Inside a robot's leg drive, a planetary gear and a motor share one housing. Design the partition that keeps the gear's lithium grease out of the motor.

Datum: the axis and the rear face of the fixed ring gear, distances counted toward the motor. The housing's bore is 103 mm.
- The planets end at 2.6 mm and sweep a radius of 43.8.
- The planet carrier ends at 6.2 mm, radius 32.5, and turns at up to 140 rpm.
- The rotor's hub, 16 mm in diameter, begins at 6.5 mm and turns at up to 1,400 rpm.
- The rotor's magnets begin at 8.5 mm, between radii 39 and 43, and the web inside them at 12.5 mm.
- The winding begins at 5.5 mm, between radii 44 and 53, and may reach 100 °C.

It must attach to the ring gear's rear face. There is no load but the grease. Number needed: 800 a year.

The space is a thin step between turning parts, so the cover follows them. A flat outer ring passes 0.6 mm behind the planets, and a deeper dish in the middle passes 0.5 mm behind the carrier. With a 1.2 mm wall the outer ring still clears the winding by 1.1 mm.

Heat and grease choose the material: glass-filled PA6 stays stiff enough at 100 °C and isn't harmed by lithium grease. At 800 a year a simple mould without slides makes it. The wall is even, and all bends are round so that the glass-filled melt flows and the corners don't crack.

A short rim, 102.7 mm across, drops into the housing's bore and is bonded by its end to the ring gear. With no load on it, it needs no screws. At the hub a rubbing seal would cost torque at 1,400 rpm, so the bore is 16.6 mm and leaves a 0.3 mm gap, enough to hold back a small fill of grease.

CAD program (CadQuery, mm):

```python
"""Large gear cover. z = 0 is the face by which the drive is bolted on; the ring gear's rear face lies at z = -15, and the motor toward -z."""

import cadquery as cq

INNER_R = 0.5
HUB_BACK = -3
THRUST = 0.5
END_PLAY = 0.1
CARRIER_THICK = 3
GEAR_FRONT = HUB_BACK - THRUST - END_PLAY
SUN_TEETH = 12
PLANET_TEETH = 48
CUP_HUB = (16, 2)
GEAR_COVER = 1.2
LARGE = dict(module=0.8, width=14, ring=103, ring_span=(-6, -15))


def rounded_section(*corners):
    """Half the section of a round moulding, from corners (r, z) or (r, z, radius)."""
    points = [c[:2] for c in corners]
    section = cq.Sketch().polygon([*points, points[0]])
    for c in corners:
        if len(c) == 3:
            section = section.reset().vertices(cq.selectors.NearestToPointSelector((*c[:2], 0))).fillet(c[2])
    return section.reset()


def planet_r(d):
    return d["module"] * (SUN_TEETH + PLANET_TEETH) / 2


def carrier_z(d):
    """The end of the planet carrier's posts, on which its rear plate lies."""
    return GEAR_FRONT - d["width"] - END_PLAY - THRUST


def carrier_r(d):
    return planet_r(d) + 8.5


def gear_cover_line(d):
    """The gear cover's inside, from its bore to its rim."""
    dish = carrier_z(d) - CARRIER_THICK - 0.5
    flange = GEAR_FRONT - d["width"] - 0.6
    r = carrier_r(d) + 0.6
    rim = (d["ring"] - 0.3) / 2 - GEAR_COVER
    return [(CUP_HUB[0] / 2 + 0.3, dish), (r, dish), (r + 2.5, flange), (rim - 0.1, flange), (rim, d["ring_span"][1])]


def bent(line, *radii):
    """The line with its inner corners rounded, by radii in wall thicknesses."""
    return [line[0], *[(*corner, r * wall) for corner, r in zip(line[1:-1], radii)], line[-1]]


d = LARGE

inside, wall = gear_cover_line(d), GEAR_COVER
outside = [(r + dr * wall, z + dz * wall) for (r, z), (dr, dz) in zip(inside, ((0, -1), (0.5, -1), (0.5, -1), (1, -1), (1, 0)))]
section = rounded_section(
    *bent(outside, INNER_R + 1, INNER_R, INNER_R + 1),
    *bent(inside, INNER_R, INNER_R + 1, INNER_R)[::-1],
)

result = cq.Workplane("XZ").placeSketch(section).revolve(360, (0, 0, 0), (0, 1, 0))
```
